Mounts a gearhead on its machine and closes the front against dust and splash.
- Datum: mounting face, z = 0, z toward the gearhead.
- Machine: 60 mm square face; socket for a pilot 50 h7, 2 high; four M5 screws on a 70 circle at 45°.
- Gearhead body at z = 8.5: eight M5 threads on a 53.5 circle from 22.5°; a 2 mm dowel on a 49 circle at 45° stands out 3.5.
- Joint with the body: a 40 x 1 O-ring in the body's front corner, round the bearing, presses on the flange's rear face; sealant covers the rest.
- The bearing's outer ring, Ø40, starts at z = 6 and must be nipped endwise over a shim, 28 x 39.8, nominally 0.2 thick and picked at assembly.
- A Ø17 shaft turns through the middle; its retaining ring sweeps Ø24 from z = 4.5.
- Shaft seal: 17 x 28 x 5, near the front.
- Loads: 30 N m; 1,268 N across the shaft, 15.25 ahead of the datum; 870 N along it.
- Quantity: 500 a year.

The flange passes every load to the machine, yet has only 8.5 mm between the mounting face and the body. I turn it from 6061-T6 on an 81 mm blank, mill it square with R6 corners and anodise it against splash.

- The seal's bore is 5.5 mm deep from the pilot's face and ends at a 1 mm stop, so the seal lies 0.5 mm under that face. Behind that, a 35 mm bore clears the retaining ring.
- The recess for the bearing is 40.02, so the ring centres the flange. Its floor lies at z = 5.8, which leaves room for the shim. At 0.2 that only fills the gap, so a thickness is picked that nips the ring as the flange seats.
- Screw heads sink into 9 mm counterbores, 8 deep from the pilot's face, with 2.5 mm of metal under them. They cut into the pilot's rim, but about 59 % of its circumference remains to centre on.
- The dowel's hole is 2.2 mm: it only sets the angle.

The part in CadQuery (millimetres):

```python
"""Output flange."""

from math import cos, radians, sin, tan
import cadquery as cq

EDGE = 0.3
SEAT_R = 0.25  # turned inside corners
SLIP = 0.02  # clearance of the recess round the bearing's outer ring
DRILL_POINT = 140
CLEARANCE = {3: 3.4, 4: 4.5, 5: 5.5}
COUNTERBORE = {3: 6, 5: 9}
DOWEL_SEAT = 4.5
DOWEL_SLIP_D = 2.2
SQUARE, CORNER_R, FLANGE_T = 60, 6, 8.5
PILOT_D, PILOT_H = 50, 2
MOUNT_HOLES, MOUNT_HOLE_D = (70, 4, 45), 5.5
FLANGE_SCREW = 5
FLANGE_SCREW_SEAT = 6
FLANGE_SCREWS = (53.5, 8, 22.5)
FLANGE_DOWEL = (49, 1, 45)
SEAL_D, SEAL_W, SEAL_SUNK = 28, 5, 0.5
SEAL_STOP_D, SEAL_STOP_T = 25.5, 1
ABUTMENT_D = 35
OUTPUT_BEARING_D = 40  # 3203 C2, on the output shaft
BEARING_IN_FLANGE = 2.5  # the outer ring stands out of the housing and centres the flange
FLANGE_SHIM_T = 0.2
AT_SEAL = SEAL_SUNK - PILOT_H
AT_OUTPUT_BEARING = FLANGE_T - BEARING_IN_FLANGE


def polar(radius, angle):
    return radius * cos(radians(angle)), radius * sin(radians(angle))


def circle_of(pattern):
    """The centres of a pattern of holes."""
    circle, count, first = pattern
    return [polar(circle / 2, first + 360 * k / count) for k in range(count)]


def on_front(z=0):
    return cq.Workplane("back", origin=(0, 0, z))


def point_length(d):
    return d / 2 / tan(radians(DRILL_POINT / 2))


def drilled(d, depth):
    """A blind hole down from z = 0, with its lead-in and the drill's point."""
    return (
        cq.Workplane("XZ")
        .polyline([(0, 0), (d / 2 + EDGE, 0), (d / 2, -EDGE), (d / 2, -depth), (0, -depth - point_length(d))])
        .close()
        .revolve(360, (0, 0, 0), (0, 1, 0))
    )


def bore(d, bottom, top):
    return cq.Workplane("XY", origin=(0, 0, bottom)).circle(d / 2).extrude(top - bottom)


seal_floor, recess_d, recess_floor = AT_SEAL + SEAL_W, OUTPUT_BEARING_D + SLIP, AT_OUTPUT_BEARING - FLANGE_SHIM_T

# square plate with its pilot
flange = (
    cq.Workplane("XY")
    .rect(SQUARE, SQUARE)
    .extrude(FLANGE_T)
    .edges("|Z")
    .fillet(CORNER_R)
    .faces("<Z")
    .edges()
    .chamfer(EDGE)
    .union(bore(PILOT_D, -PILOT_H, 0))
    .edges(cq.selectors.NearestToPointSelector((0, 0, 0)))
    .fillet(SEAT_R)
)

# seats of the seal and the bearing
flange = (
    flange.cut(bore(SEAL_STOP_D, -PILOT_H, FLANGE_T))
    .cut(bore(SEAL_D, -PILOT_H, seal_floor).faces(">Z").edges().fillet(SEAT_R))
    .cut(bore(ABUTMENT_D, seal_floor + SEAL_STOP_T, FLANGE_T).faces("<Z").edges().fillet(SEAT_R))
    .cut(bore(recess_d, recess_floor, FLANGE_T))
    .faces("<Z or >Z")
    .edges()
    .chamfer(EDGE)
)

# screw holes from the front, dowel hole from the back
flange = (
    flange.copyWorkplane(on_front())
    .pushPoints(circle_of(MOUNT_HOLES))
    .cskHole(MOUNT_HOLE_D, MOUNT_HOLE_D + 2 * EDGE, 90)
    .copyWorkplane(on_front(-PILOT_H))
    .pushPoints(circle_of(FLANGE_SCREWS))
    .cboreHole(CLEARANCE[FLANGE_SCREW], COUNTERBORE[FLANGE_SCREW], PILOT_H + FLANGE_SCREW_SEAT)
)
for x, y in circle_of(FLANGE_DOWEL):
    flange = flange.cut(drilled(DOWEL_SLIP_D, DOWEL_SEAT).translate((x, y, FLANGE_T)))

result = flange
```
